- Fixed abutment for two M5 screws that draw a gearbox plate into mesh with a rack.
- Datum: middle of the block's footprint, on the flat carriage surface where it stands; y points away from the plate.
- Fixing: two M5 threads in the carriage at x = ±36.
- Draw screws: parallel to y at x = ±24, z = 6, with their heads on the outer side. Together they hold 943 N at the motor's peak.
- The carriage's edge is at y = 7, and no screw head may stand out past it. The plate comes as near as y = -11.5.
- Set at assembly and again when the teeth wear.
- Yearly need: 300.

With the draw screws 6 above the carriage, the pull tips the block by only 943 N × 6 mm = 5.7 N m, which two M5 screws hold easily. A plain bar of 6061-T6, 12 square and 85 long, does the job. It is milled in three set-ups, tumbled and anodised.

All four holes are 5.5 wide with counterbores 9.5 across and 5.5 deep, so one pair of tools makes them all. The M5 heads, 5 high, disappear in them, and nothing stands out past the block's face at y = 6.

The fixing holes are vertical and the draw holes horizontal. Their counterbores stay 2.5 apart along the bar, so neither cuts into the other's seat. The draw holes are plain: the screws turn freely here and pull on threads in the plate.

CAD program (OpenSCAD, mm):

```openscad
// Adjusting block.

$fn = 96;

CLEAR_D = 5.5;  // M5
SINK_D = 9.5;   // M5
ADJUSTER_L = 85;
ADJUSTER_W = 12;
ADJUSTER_H = 12;
ADJUSTER_SCREW_PITCH = 72;
DRAW_SCREW_PITCH = 48;
ADJUSTER_SINK_DEEP = 5.5;
eps = 0.01;

function row(middle, pitch, count) =
    [for (k = [0 : count - 1]) middle + pitch * (k - (count - 1) / 2)];

// Screw hole with a sunk head, down from z = 0 through a body of the given thickness.
module counterbore_hole(thickness) {
    translate([0, 0, -thickness - eps])
        cylinder(d = CLEAR_D, h = thickness + 2 * eps);
    translate([0, 0, -ADJUSTER_SINK_DEEP])
        cylinder(d = SINK_D, h = ADJUSTER_SINK_DEEP + eps);
}

module block() {
    difference() {
        translate([-ADJUSTER_L / 2, -ADJUSTER_W / 2, 0])
            cube([ADJUSTER_L, ADJUSTER_W, ADJUSTER_H]);

        for (x = row(0, ADJUSTER_SCREW_PITCH, 2))
            translate([x, 0, ADJUSTER_H])
                counterbore_hole(ADJUSTER_H);

        for (x = row(0, DRAW_SCREW_PITCH, 2))
            translate([x, ADJUSTER_W / 2, ADJUSTER_H / 2])
                rotate([-90, 0, 0])
                    counterbore_hole(ADJUSTER_W);
    }
}

block();
```
